This is the last turning piece of a welding robot's wrist. Tools bolt to its front; a gear drives it from behind; a torch cable passes through it in a fixed liner of 35 mm outside diameter.

Distances are back from the tool face.

- Tool face: ISO 9409-1-63-4-M6: four M6 on a circle of 63, a 6 mm dowel on the same circle, centring recess 40.
- A fixed cover ring begins at 11; it opens to 60 mm.
- Lip seal, 56 mm bore, from 12.5 to 18.5.
- Crossed roller bearing, 50 x 80 x 13, from 20 to 33.
- Ring gear: bore 49.98, pressed on behind the bearing and clamping its inner ring. Its web's face is at 40, with eight M3 screws on a circle of 43.
- Grease must not creep along the liner.
- 30 N m about the axis, 56 N m across it. A zero mark is needed, in line with the dimple on the cover ring's front: a quarter turn anticlockwise from the dowel, seen from the front. 400 a year.

Everything here is round and on one axis, so it is turned. C45 gives the M6 threads, the seal's track and the press fit a harder seat than aluminium would.

From the front there is a disc 80 mm across and 10 mm thick, then a neck of 56 mm for the seal, then a journal of 50 mm. The step at 20 mm is the bearing's shoulder. The journal is ground in one pass and takes both bearing and gear, so the gear runs true to the bearing; the gear's bore is 0.02 mm tight on it.

The journal ends at 39.8 mm, 0.2 mm short of the gear's web, so the eight M3 screws clamp the bearing's ring and not the journal's end.

The bore is 36 mm, 0.5 mm clear of the liner all round. A groove in it, 37.5 mm across and 2 mm wide, takes an O-ring of 1.5 mm cord against the grease. A dimple in the rim marks zero.

CAD program (OpenSCAD, mm):

```openscad
// Tool flange. z points forward, out of the tool face, which lies at z = 144; a distance back from that face is 144 - z.

$fn = 192;
eps = 0.01;

PITCH = 0.5;      // M3
TAP_DRILL = 2.5;  // M3
DRILL_POINT = 140;  // degrees
RUN_OUT = 3;        // pitches that a blind hole is drilled past its thread
CLAMP_GAP = 0.2;  // behind a retainer, pulley or gear whose screws clamp a bearing's ring, whatever its width

HOLLOW = 36;
J6_BEARING = [50, 80, 13];
J6_BEARING_X = 111;
SEAL = [56, 70, 6];
GEAR_PCD = 43;
GEAR_WEB = [100, 104];

// ISO 9409-1-63-4-M6
FLANGE_X = [134, 144];
FLANGE_D = 80;
FLANGE_PCD = 63;
FLANGE_RECESS = 40;
DOWEL = 6;
TOOL_SCREW = 6;

LINER_GROOVE_D = 37.5;
LINER_GROOVE_X = [129, 131];
BEARING_FRONT = J6_BEARING_X + J6_BEARING[2];
FLANGE_END = GEAR_WEB[1] + CLAMP_GAP;

// corners (radius, height)
TOOL_FLANGE = [
    [HOLLOW / 2, FLANGE_END],
    [J6_BEARING[0] / 2 - 0.5, FLANGE_END],
    [J6_BEARING[0] / 2, FLANGE_END + 0.5],
    [J6_BEARING[0] / 2, BEARING_FRONT],
    [SEAL[0] / 2 - 0.6, BEARING_FRONT],
    [SEAL[0] / 2, BEARING_FRONT + 1.2],
    [SEAL[0] / 2, FLANGE_X[0]],
    [FLANGE_D / 2, FLANGE_X[0]],
    [FLANGE_D / 2, FLANGE_X[1] - 0.5],
    [FLANGE_D / 2 - 0.5, FLANGE_X[1]],
    [FLANGE_RECESS / 2 + 0.5, FLANGE_X[1]],
    [FLANGE_RECESS / 2, FLANGE_X[1] - 0.5],
    [FLANGE_RECESS / 2, FLANGE_X[1] - 6],
    [HOLLOW / 2, FLANGE_X[1] - 6]
];

module ring(pcd, count, start = 0) {
    for (k = [0 : count - 1])
        rotate([0, 0, start + 360 * k / count])
            translate([pcd / 2, 0, 0])
                children();
}

// A drilled hole along +z that ends in the drill's point.
module drilled(d, depth) {
    rotate_extrude()
        polygon([
            [0, -eps],
            [d / 2, -eps],
            [d / 2, depth],
            [0, depth + d / 2 / tan(DRILL_POINT / 2)]
        ]);
}

// A blind M3 thread along +z.
module tapped(depth) {
    translate([0, 0, -eps])
        cylinder(d = 3, h = depth + eps);
    drilled(TAP_DRILL, depth + RUN_OUT * PITCH);
}

module flange_hole(d) {
    translate([0, 0, FLANGE_X[0] - eps])
        cylinder(d = d, h = FLANGE_X[1] - FLANGE_X[0] + 2 * eps);
}

// A zero mark: a dimple that faces its mate across the joint when the axis stands at zero.
module mark() {
    translate([0, FLANGE_D / 2 + 2, (FLANGE_X[0] + FLANGE_X[1]) / 2])
        rotate([90, 0, 0])
            drilled(3, 3.5);
}

difference() {
    rotate_extrude()
        polygon(TOOL_FLANGE);

    ring(FLANGE_PCD, 4, 45)
        flange_hole(TOOL_SCREW);

    ring(FLANGE_PCD, 1)
        flange_hole(DOWEL);

    ring(GEAR_PCD, 8)
        translate([0, 0, FLANGE_END])
            tapped(7);

    translate([0, 0, LINER_GROOVE_X[0]])
        cylinder(d = LINER_GROOVE_D, h = LINER_GROOVE_X[1] - LINER_GROOVE_X[0]);

    mark();
}
```
